A compass lid turns on this part and must stay at any angle by friction. Centred on the hinge, the fixed bracket's two ears are 2.5 mm thick with outer faces 14.8 mm either side of the middle; the lid's ears nest inside them, all four have 3.5 mm holes, and between each pair sits a disc spring of 3.7 mm bore that pushes the outer ear outward with 140 N. The outer ears are bent 1.5 mm open beforehand, and each springs back with up to 430 N when it is drawn in. The part goes in last, from one side, must draw the outer ears in until the friction is right, and then hold for good. Leaning on the open lid adds about 150 N of shear at each side; the hinge is exposed to weather near a magnetic needle, and 50,000 are wanted annually.

Friction has to be set on each compass, so the pin is closed in place: its far end is peened until the lid stays put. That needs a ductile, non-magnetic metal. Brass C260 is cold headed at one end, with a plain tail at the other. The second head takes 1.4 mm of tail beyond the closed ears, less than they are bent open. Open by 1.5 mm on a lever of about 11 mm, the ears also tilt by 8°, and a 3.5 mm hole through 2.5 mm lets a 3.4 mm shank pass only up to about 2°. So forked jaws press the ears in before the pin goes through, and hold them until the second head has formed.

The shank is 3.4 mm in diameter, free by 0.05 mm a side in the ears. The 150 N gives 150 / 9.1 = 16 MPa in shear. Once set, the heads stand 29.6 mm apart and hold the outer ears against the springs and the ears' own spring-back.

Each head is 4.4 mm across and 0.9 mm high. It bears on a ring of 5.6 mm² round the hole, so 140 + 430 = 570 N presses with up to 570 / 5.6 = 102 MPa, under a third of what half-hard brass bears before it yields. The outer edges are rounded to 0.45 mm, since hands and pouch rub on them. Brass stands the weather bare; the pin is blackened to dull its shine, and its peened end is touched up after setting.

CAD program (FreeCAD, mm):

```python
"""Hinge pin."""

import FreeCAD as App
import Part
from FreeCAD import Vector

HINGE_W = 29.6
PIN_D = 3.4
PIN_HEAD = (4.4, 0.9)

shank = Part.makeCylinder(PIN_D / 2, HINGE_W / 2)
head = Part.makeCylinder(PIN_HEAD[0] / 2, PIN_HEAD[1], Vector(0, 0, HINGE_W / 2))
rim = [e for e in head.Edges if e.BoundBox.ZMin > HINGE_W / 2 + PIN_HEAD[1] / 2]
head = head.makeFillet(PIN_HEAD[1] / 2, rim)

pin = shank.fuse(head)
pin = pin.fuse(pin.mirror(Vector(0, 0, 0), Vector(0, 0, 1)))

result = pin
Part.show(result)
```
